When the operator pulls a cord, a cross shaft turns and this part draws a spring-loaded locking plunger out of its hole. Measure from the shaft's axis, x toward the operator and y up.

- Shaft: 12 mm, with a 3 mm pin through it, which lies along x while the plunger is in its hole.
- Plunger: 15.7 mm diameter, sliding along x at y = 43. A 10 mm hole, drilled upright through it, takes the moving end.
- That hole travels from x = −3 to x = +6.
- Room: a slot in the yoke 6.5 mm wide, from y = −13 up to the plunger, and 11 mm either way in x.
- Spring force 20 N. If the lock jams, a hard pull on the cord puts 500 N on the tip.
- Damp, with no greasing. 200 a year.

A flat lever does this job, so it is laser cut from 6 mm S355, which leaves 0.5 mm of play in the slot. The pin's 3 mm hole is drilled afterwards across the 19 mm hub, whose bore is 12.1 mm. Then the lever is zinc plated against the damp.

The tip is a 7.8 mm disc centred at (−3, 46). At 6 mm thick and with sharp edges, its diagonal would be 9.8 mm, which just enters the plunger's 10 mm hole. But 6 mm plate can come 0.3 mm thicker, which would make the diagonal 10.03 mm, and then it wouldn't go in. So the tip has a 0.3 mm chamfer along its edges, cut before plating, which leaves 9.7 mm even in such plate. Being round, it keeps pushing cleanly as the lever swings 11°. Through that swing its height changes by less than half a millimetre.

Below the tip the lever narrows to 5.2 mm. The neck is set off to one side, so it clears the hole's mouth at both ends of the travel. With 500 N on the tip, 12 mm away, the neck sees 6 N·m, or about 220 MPa against a yield of 355. From there the lever widens to 14 mm at the shaft.

The model, in build123d:

```python
"""Plunger finger."""

from build123d import *

ROD_D = 12
ROD_H = 91
ROD_Z = 57
ROD_PIN_D = 3
FINGER_T = 6
FINGER_HUB_R = 9.5
FINGER_BORE = 12.1
FINGER_TIP = (88, 103)
FINGER_TIP_D = 7.8
FINGER_TIP_CHAMFER = 0.3  # lets the tip into the plunger's 10 mm hole even if the plate is 0.3 mm too thick
FINGER_REACH = (FINGER_TIP[0] - ROD_H, FINGER_TIP[1] - ROD_Z)


def circles(d, places, plane=Plane.XY):
    with BuildSketch(plane) as shape:
        with Locations(*places):
            Circle(d / 2)
    return shape.sketch


x, y = FINGER_REACH
with BuildPart() as tip:
    with Locations((x, y, FINGER_T / 2)):
        Cylinder(FINGER_TIP_D / 2, FINGER_T)
    chamfer(tip.edges().filter_by(GeomType.CIRCLE), FINGER_TIP_CHAMFER)

with BuildPart() as finger:
    with BuildSketch():
        Circle(FINGER_HUB_R)
        Polygon((-7, 0), (7, 0), (x + 3.6, y - 12), (x + 2.4, y), (x - 2.4, y), (x - 1.6, y - 12), align=None)
        Circle(FINGER_BORE / 2, mode=Mode.SUBTRACT)
    extrude(amount=FINGER_T)
    add(tip.part)
    extrude(circles(ROD_PIN_D, [(0, FINGER_T / 2)], Plane.YZ), ROD_D, both=True, mode=Mode.SUBTRACT)

result = finger.part
```
